After a motor has been filled with resin and cured, its pouring hole stays open in the front face and needs a permanent, tidy closure. The hole is an M20 x 1.5 thread, 18.4 mm across its crests, with a 23 mm seat sunk 0.95 mm into the face; the hard resin lies 7 mm below the face. The closure carries no load and the resin does the real sealing, but it will be washed, knocked and left in daylight, and we fit 1,000 a year.

With no load and only 1,000 a year, a mould isn't worth its price. The plug is printed solid in ASA, which stands daylight and washing.

A disc 22.6 mm across drops into the 23 mm seat with 0.2 mm all round. It is 1.2 mm thick, so it ends 0.25 mm proud of the face. Behind it an 18.2 mm stem passes the thread's crests with 0.1 mm to spare. Adhesive fills the thread's turns round the stem and keys there, so no thread has to be printed.

The stem is 5 mm long and stops about 1 mm above the resin, so an uneven pour doesn't hold the plug up. Its end has a 0.5 mm lead-in. The face is printed downward, with grooves 0.1 mm deep and 1.2 mm apart as its finish.

CAD program (CadQuery, mm):

```python
"""Fill plug. z = 0 is the seat's floor, 0.95 mm below the front face, and z points out of the motor."""

import cadquery as cq

LEAD_IN = 0.5
PLUG_D, PLUG_T, HATCH_D, HATCH_PITCH, HATCH_W, HATCH_DEPTH, HATCH_ANGLE = 22.6, 1.2, 20.5, 1.2, 1, 0.1, 12
PLUG_STEM_D, PLUG_STEM_L = 18.2, 5


def row(count, pitch):
    return [(k - (count - 1) / 2) * pitch for k in range(count)]


hatch = cq.Workplane("XZ")
for x in row(int(HATCH_D / HATCH_PITCH), HATCH_PITCH):
    hatch = hatch.polyline(
        [(x - HATCH_W / 2, PLUG_T), (x, PLUG_T - HATCH_DEPTH), (x + HATCH_W / 2, PLUG_T)]
    ).close()
hatch = (
    hatch.extrude(PLUG_D / 2, both=True)
    .rotate((0, 0, 0), (0, 0, 1), HATCH_ANGLE)
    .intersect(cq.Workplane("XY").circle(HATCH_D / 2).extrude(PLUG_T))
)

plug = (
    cq.Workplane("XY")
    .circle(PLUG_D / 2)
    .extrude(PLUG_T)
    .union(cq.Workplane("XY").circle(PLUG_STEM_D / 2).extrude(-PLUG_STEM_L))
    .faces("<Z")
    .edges()
    .chamfer(LEAD_IN)
    .cut(hatch)
)

result = plug
```
